Low inside the base of a robot arm, the main wire bundle has to be anchored before it turns up through the middle. Please design the piece that carries its clamp.

The datum is the midpoint between two bosses in the base. Each boss has an M6 thread facing down, and they stand 156 mm apart. The clamp is a bought block, 44 mm long and 16 wide, held by two M5 screws 32 mm apart on the same line; the wires cross that line at right angles. It hangs under your piece, centred on the datum, and is fitted on the bench, so piece and clamp go in together from below.

Allow for a 100 N tug on the wires in any direction. The room is 174 mm long, 25 wide and 6 thick, with its corners rounded at 10 mm, since the opening below is round. The air is dry but dusty. 600 a year.

A flat strip does this job: it spans the two bosses and takes the clamp in the middle, with no bends. I make it 170 × 20 mm from 3 mm S235, laser cut and zinc plated.

The worst tug is square to the strip. Each boss then takes 50 N, and at a clamp hole, 62 mm from the boss, the moment is 3.1 N·m. The strip is weakest there, with 14.5 mm of width left beside the 5.5 mm hole: 14.5 × 3² ÷ 6 = 21.8 mm³, so 143 MPa. S235 takes that. At 2 mm thick it would be 320 MPa, and the strip would stay bent.

The end holes are 6.6 mm for the M6 screws. The 20 mm width covers the clamp's 16 mm with 2 mm to spare on each side, and the corners are rounded at 8 mm.

The part in build123d (millimetres):

```python
"""Harness bar. The origin is the datum, level with the bosses' faces; z points down, and the strip runs along y."""

import math
from dataclasses import dataclass
from build123d import *

PITCH = {3: 0.5, 4: 0.7, 5: 0.8, 6: 1.0, 8: 1.25, 10: 1.5, 12: 1.75, 16: 2.0}
CLEARANCE = {3: 3.4, 4: 4.5, 5: 5.5, 6: 6.6, 8: 9, 10: 11, 12: 13.5, 16: 18}
COUNTERBORE = {3: 6.5, 4: 8, 5: 10, 6: 11, 8: 14.5, 10: 17.5, 12: 20, 16: 34}
DRILL_POINT = 140
LEAD_IN = 0.5
REAMING = 0.2
REAMER_SHORT = 0.6


def polar(radius, angle):
    return radius * math.cos(math.radians(angle)), radius * math.sin(math.radians(angle))


def oblong(x0, x1, y0, y1, r):
    """The corner circles of a rounded rectangle."""
    return (x1 - r, y1 - r, r), (x0 + r, y1 - r, r), (x0 + r, y0 + r, r), (x1 - r, y0 + r, r)


@dataclass
class Holes:
    """Drilled holes under a plane. thread: tapped depth; spot: a flat seat cut down to the plane from `above`."""
    plane: Plane
    points: tuple
    d: float
    depth: float
    thread: float = 0
    pitch: float = 0
    spot: float = 0
    above: float = 0
    reamed: bool = False
    broken: bool = False  # its mouth is lightly countersunk, which is not drawn

    @property
    def drill(self):
        size = round(self.d - self.pitch - REAMING * self.reamed + 0.001, 1)
        return math.floor(2 * size) / 2 if size > 13 else size


@dataclass
class Bore:
    """A round seat under a plane. cored: the hole that is there before; fit: a register with a lead-in; back: it is entered from its far end;
    in_line: it is fine-bored from its far end, in one clamping with the seat opposite; ground: it is jig-ground with the other seats on its axis; position: the zone that its axis keeps to."""
    plane: Plane
    d: float
    depth: float
    cored: float = 0
    above: float = 0
    fit: bool = False
    back: bool = False
    in_line: bool = False
    ground: bool = False
    position: float = 0


@dataclass
class Flat:
    """A face cut down to a plane from `above`. With a corner radius it is a pocket between walls."""
    plane: Plane
    wide: float
    high: float
    above: float
    corner: float = 0


@dataclass
class Groove:
    """A face groove under a plane, whose outer wall backs the O-ring of this bore."""
    plane: Plane
    bore: float


@dataclass
class LeadIn:
    """The chamfer at the mouth of a register that is bored from the other side."""
    plane: Plane
    d: float


@dataclass(frozen=True)
class Key:
    """A parallel key to DIN 6885 A, and how deep shaft and hub are cut for it."""
    wide: int
    high: int
    long: int
    in_shaft: float
    in_hub: float


@dataclass
class Keyseat:
    """A closed keyseat under a plane, along its y."""
    plane: Plane
    key: Key


@dataclass(frozen=True)
class Bolts:
    """A pattern of cap screws. Its plane is the joint face and looks toward the heads, which bear `grip` above it."""
    points: tuple
    size: int
    length: int
    grip: float

    @property
    def thread(self):
        return math.ceil(self.length - self.grip + 1.5 * PITCH[self.size])

    def tapped(self, plane, through=0, **seat):
        pitch = PITCH[self.size]
        thread = through + 2.5 * pitch if through else self.thread
        return Holes(plane, self.points, self.size, thread + 2 * pitch, thread, pitch, **seat)

    def clear(self, plane, sunk=0, past=1):
        return Holes(plane.offset(self.grip), self.points, CLEARANCE[self.size], self.grip + past, spot=COUNTERBORE[self.size] if sunk else 0, above=sunk)

    def clear_from_joint(self, plane, past=1):
        return Holes(Plane(plane.origin, plane.x_dir, -plane.z_dir), tuple((x, -y) for x, y in self.points), CLEARANCE[self.size], self.grip + past)

    def seats(self, plane, sunk):
        return self.clear(plane, sunk, past=-self.grip)

    def places(self, joint):
        return [joint * Pos(x, y, self.grip) for x, y in self.points]


CORD, GROOVE_WIDE, GROOVE_DEEP = 2, 2.7, 1.5  # NBR O-rings, squeezed by a quarter
JAW = (44, 16, 16)
JAW_HOLES = ((-16, 0), (16, 0))
BAR_BOLTS = Bolts(((0, 78), (0, -78)), 6, 12, 3)
BAR_WIDE, BAR_LONG = 20, 170
TRUNK_JAW_BOLTS = Bolts(JAW_HOLES, 5, 30, BAR_BOLTS.grip + JAW[2])


def tangents(circles):
    """The straight runs of an outline that goes anticlockwise round circles (x, y, r); a negative radius is a hollow."""
    runs = []
    for (x0, y0, r0), (x1, y1, r1) in zip(circles, circles[1:] + circles[:1]):
        angle = math.atan2(y1 - y0, x1 - x0) - math.acos((r0 - r1) / math.hypot(x1 - x0, y1 - y0))
        nx, ny = math.cos(angle), math.sin(angle)
        runs.append(((x0 + r0 * nx, y0 + r0 * ny), (x1 + r1 * nx, y1 + r1 * ny), angle))
    return runs


def outline(circles, plane=Plane.XY):
    """A sketch of straight runs and arcs round circles."""
    runs = tangents(circles)
    with BuildSketch(plane) as sketch:
        with BuildLine():
            for (x, y, r), (_, arrive, before), (leave, end, after) in zip(circles, runs[-1:] + runs, runs):
                middle = before + ((after - before) % math.tau if r > 0 else -((before - after) % math.tau)) / 2
                ThreePointArc(arrive, (x + r * math.cos(middle), y + r * math.sin(middle)), leave)
                Line(leave, end)
        make_face()
    return sketch.sketch


def profile(points, plane=Plane.XY):
    """A sketch through corners (u, v) or (u, v, fillet radius)."""
    if sum(a[0] * b[1] - a[1] * b[0] for a, b in zip(points, [*points[1:], points[0]])) < 0:
        points = points[::-1]
    with BuildSketch(plane) as sketch:
        Polygon(*[p[:2] for p in points], align=None)
        for u, v, radius in (p for p in points if len(p) == 3):
            fillet(sketch.vertices().sort_by_distance((u, v, 0))[0], radius)
    return sketch.sketch


def turned(points, plane=Plane.XY, mode=Mode.ADD):
    """Revolves corners (radius, height) about a plane's normal."""
    revolve(profile(points, Plane(plane.origin, plane.x_dir, -plane.y_dir)), Axis(plane.origin, plane.z_dir), mode=mode)


def ring(outside, inside, low, high, plane=Plane.XY, mode=Mode.ADD):
    turned([(inside / 2, low), (outside / 2, low), (outside / 2, high), (inside / 2, high)], plane, mode)


def point_length(drill):
    return 0 if drill > 25 else drill / 2 / math.tan(math.radians(DRILL_POINT / 2))


def cutter(cut):
    """What one machined feature takes away, about its own origin."""
    with BuildPart() as tool:
        if isinstance(cut, Flat):
            with BuildSketch():
                RectangleRounded(cut.wide, cut.high, cut.corner) if cut.corner else Rectangle(cut.wide, cut.high)
            extrude(amount=cut.above + (0 if cut.corner else 1))
        elif isinstance(cut, Groove):
            ring(cut.bore + 2 * CORD, cut.bore + 2 * (CORD - GROOVE_WIDE), -GROOVE_DEEP, 0.1)
        elif isinstance(cut, LeadIn):
            turned([(0, -2 * LEAD_IN), (cut.d / 2 - LEAD_IN, -2 * LEAD_IN), (cut.d / 2 + 2 * LEAD_IN, LEAD_IN), (0, LEAD_IN)])
        elif isinstance(cut, Keyseat):
            with BuildSketch():
                SlotOverall(cut.key.long, cut.key.wide, rotation=90)
            extrude(amount=cut.key.in_shaft, both=True)
        elif isinstance(cut, Bore):
            r, top = cut.d / 2, cut.above + 0.1
            mouth = [(r, -LEAD_IN), (r + LEAD_IN + top, top)] if cut.fit and not cut.back else [(r, top)]
            turned([(0, -cut.depth), (r, -cut.depth), *mouth, (0, top)])
        else:
            if cut.depth:
                turned([(0, -cut.depth - point_length(cut.drill)), (cut.drill / 2, -cut.depth), (cut.drill / 2, 0), (0, 0)])
            if cut.thread:
                ring(cut.d, 0, -cut.thread, 0)
            if cut.reamed:
                ring(cut.d, 0, REAMER_SHORT - cut.depth, 0)
            if cut.spot:
                ring(cut.spot, 0, 0, cut.above + 1)
    return tool.part


def machine(*cuts):
    """Cuts faces, seats and holes into the part that is being built."""
    tools = []
    for cut in cuts:
        tool = cutter(cut).solid()
        tools += [tool.moved(cut.plane.location * Pos(x, y)) for x, y in getattr(cut, "points", ((0, 0),))]
    if tools:
        add(tools, mode=Mode.SUBTRACT)


@dataclass
class Blank:
    """A flat piece: its outline, round holes (x, y, d) and windows."""
    edge: tuple
    thick: float
    holes: list
    windows: tuple = ()


def holes_for(bolts, x=0, y=0, angle=0):
    cos, sin = polar(1, angle)
    return [(x + u * cos - v * sin, y + u * sin + v * cos, CLEARANCE[bolts.size]) for u, v in bolts.points]


BAR_BLANK = Blank(oblong(-BAR_WIDE / 2, BAR_WIDE / 2, -BAR_LONG / 2, BAR_LONG / 2, 8), BAR_BOLTS.grip, holes_for(BAR_BOLTS) + holes_for(TRUNK_JAW_BOLTS, angle=90))
blank = BAR_BLANK
cuts = ()

with BuildPart() as piece:
    with BuildSketch():
        add(outline(blank.edge))
        for window in blank.windows:
            add(outline(window), mode=Mode.SUBTRACT)
        for x, y, d in blank.holes:
            with Locations((x, y)):
                Circle(d / 2, mode=Mode.SUBTRACT)
    extrude(amount=blank.thick)
    machine(*cuts)

result = piece.part
```
